- A removable post beside a 9-way D socket; a cable's 4-40 UNC screw locks into it.
- Datum: the seat, a brass rim 4.7 across that stands 0.3 ahead of the socket's flange.
- Below the seat: a 2.9 plain mouth to 0.8 deep, then a 4-40 thread to 5.7.
- The cable's flange comes to rest on the post. Its shell is 5.9 deep and its pins reach 5.2 from its flange; the socket grips them 4.4 ahead of the socket's flange.
- Pull: 50 N. Screws are done up to 0.3 N m.
- Users take the post out with a small spanner when the socket goes on a port with nuts of its own.
- Needed: 400,000 a year, for indoor use.

Since the post comes out with a spanner, it is a hexagon, 4.77 across flats, with a threaded stud below and a tapped bore above. Brass heads easily and takes a sound thread; the stud's thread is rolled and the post nickel plated.

The hexagon is 5.9 tall, so the cable's flange stops 5.9 + 0.3 = 6.2 from the socket's. Pins that reach 5.2 still pass the contact points by 3.4.

The stud is 4.75 long, short of the thread's end at 5.7, so the hexagon seats first. A 0.65 neck of 2.43 diameter lets the rolled thread run out inside the plain mouth. The neck sees 50/4.64 = 11 MPa in the pull, and at most 16T/πd³ = 106 MPa in torsion at 0.3 N m.

The bore has 4.1 of thread in a 5.1 hole, which leaves the tap room. Its full diameter ends 0.8 above the seat, and a 90 degree mouth, 3.05 wide, leads the cable's screw in.

The part in CadQuery (millimetres):

```python
"""Nut."""

import math
import cadquery as cq

MOUNT_HOLE = 3.05
THREAD_D = 2.845
TAP_DRILL = 2.3
NUT_FLATS = 4.77
NUT_H = 5.9
NUT_CHAMFER = 0.3
NUT_BORE_L, NUT_THREAD_L, STUD_L, STUD_NECK_L = 5.1, 4.1, 4.75, 0.65
SCREW_POINT_D = 2.1
SHANK_D = 2.43


def screw_end(d, tip, end):
    """The pointed end of a screw of diameter d, as (r, z)."""
    return [(0, tip), (SCREW_POINT_D / 2, tip), (d / 2, tip + (d - SCREW_POINT_D) / 2), (d / 2, end)]


def nut_profile():
    """The jack post's hexagon and bore as (r, z), from the root of its stud."""
    corner, floor = NUT_FLATS / math.sqrt(3), NUT_H - NUT_BORE_L
    return [(SHANK_D / 2, 0), (corner, 0), (corner, NUT_H - NUT_CHAMFER), (corner - NUT_CHAMFER, NUT_H),
            (TAP_DRILL / 2, NUT_H), (TAP_DRILL / 2, floor), (0, floor - 0.3 * TAP_DRILL)]


hexagon = (
    cq.Workplane("XY")
    .workplane(offset=-STUD_L)
    .polygon(6, 2 * NUT_FLATS / math.sqrt(3))
    .extrude(NUT_H + STUD_L)
)

nut = (
    cq.Workplane("XZ")
    .polyline([*screw_end(THREAD_D, -STUD_L, -STUD_NECK_L), (SHANK_D / 2, -STUD_NECK_L), *nut_profile()])
    .close()
    .revolve(360, (0, 0, 0), (0, 1, 0))
    .intersect(hexagon)
    .faces(">Z")
    .workplane(origin=(0, 0, NUT_H))
    .cskHole(THREAD_D, MOUNT_HOLE, 90, depth=NUT_THREAD_L)
)

result = nut
```
